The clear level gauge on the front of a lubrication pump's oil tank has to be held to the wall and sealed by its O-ring, without being hidden. Taking the gauge's centre on the flat, vertical wall as datum, six M2.5 holes with 6.8 mm of thread, for pan-head screws 10 mm long with heads 5 mm wide and 2.1 mm high, lie 11 mm to either side, at heights of 0 and ±36.5 mm; the gauge's flange is an upright round-ended strip 14.7 mm wide on end centres 70 mm apart, 1.5 mm thick, whose underside must stay 1.55 mm off the wall to squeeze a 2 mm cord, and its trough, 10 mm wide on the same centres, stands 5.5 mm off the wall. The squeezed cord pushes back with an estimated 400 N, the surroundings are a machine shop with oil and chips, and 10,000 pieces are needed a year.

The O-ring's squeeze must not depend on how hard someone turns the screws. So the frame seats on the wall itself, and a rebate 1.55 + 1.5 = 3.05 mm deep holds the flange at its height, which gives 22%.

It is injection-moulded in ABS. Rebate and coring open to the back, bevel and counterbores to the front, so a plain two-part tool forms them all.

The opening, about 10.5 mm wide, clears the trough and leaves a lip of about 2 mm on each side of the flange. At 7 mm high, the frame stands 1.5 mm proud of the trough and takes the knocks.

Left solid, the band around the rebate would be 7 mm thick and would sink as it cools. Pockets 5 mm deep leave walls and face about 2 mm thick, except at the lip and the screws. Six screws carry 400 / 6 = 67 N each, their heads flush in the counterbores.

The part in build123d (millimetres):

```python
"""Window frame. The origin is the gauge's centre on the wall; X points up, Z straight out from the wall."""

from build123d import *

WINDOW_RUN = 70
FRAME_W, FRAME_H, FRAME_OPENING, FRAME_WALL, FRAME_BEVEL = 30, 7, 10.6, 2, 1.3
PANE_T = 1.5
REBATE_W = 15.1
WINDOW_GLAND = 1.55
WINDOW_SCREW_X = 22
WINDOW_SCREW_PITCH = 36.5
FRAME_HOLE, FRAME_CBORE, FRAME_SEAT = 2.9, 5.4, 4.9
ABOVE, BELOW = (Align.CENTER, Align.CENTER, Align.MIN), (Align.CENTER, Align.CENTER, Align.MAX)
WINDOW_SCREWS = GridLocations(WINDOW_SCREW_PITCH, WINDOW_SCREW_X, 3, 2).locations


def drafted(outline, height, angle, edge_r=0):
    """An outline drawn up (or down) from z = 0 with draft, its far edge rounded."""
    with BuildPart() as solid:
        extrude(outline, height, dir=(0, 0, 1))
        draft(solid.faces().filter_by(Axis.Z, reverse=True), Plane.XY, angle if height > 0 else -angle)
        if edge_r:
            fillet(solid.edges().group_by(Axis.Z)[-1 if height > 0 else 0], edge_r)
    return solid.part


def oblong(width, run=WINDOW_RUN):
    with BuildSketch() as outline:
        SlotCenterToCenter(run, width)
    return outline.sketch


with BuildSketch() as coring:
    add(oblong(FRAME_W - 2 * FRAME_WALL))
    add(oblong(REBATE_W + 2 * FRAME_WALL), mode=Mode.SUBTRACT)
    with GridLocations(WINDOW_SCREW_PITCH, 0, 3, 1):
        Rectangle(FRAME_CBORE + 2.4, FRAME_W, mode=Mode.SUBTRACT)
with BuildPart() as frame:
    add(drafted(oblong(FRAME_W), FRAME_H, 1, 0.8))
    add(drafted(oblong(FRAME_OPENING), FRAME_H, 1), mode=Mode.SUBTRACT)
    chamfer(frame.faces().sort_by(Axis.Z)[-1].inner_wires()[0].edges(), FRAME_BEVEL)
    # Rebate for pane and O-ring, and coring between two walls of full depth
    add(drafted(oblong(REBATE_W), WINDOW_GLAND + PANE_T, 1), mode=Mode.SUBTRACT)
    for pocket in coring.faces():
        add(drafted(pocket, FRAME_H - FRAME_WALL, 1), mode=Mode.SUBTRACT)
    with Locations((0, 0, FRAME_SEAT)), Locations(*WINDOW_SCREWS):
        Cylinder(FRAME_CBORE / 2, FRAME_H, align=ABOVE, mode=Mode.SUBTRACT)
        Cone(FRAME_HOLE / 2 + 0.05, FRAME_HOLE / 2, FRAME_SEAT, align=BELOW, mode=Mode.SUBTRACT)

result = frame.part
```
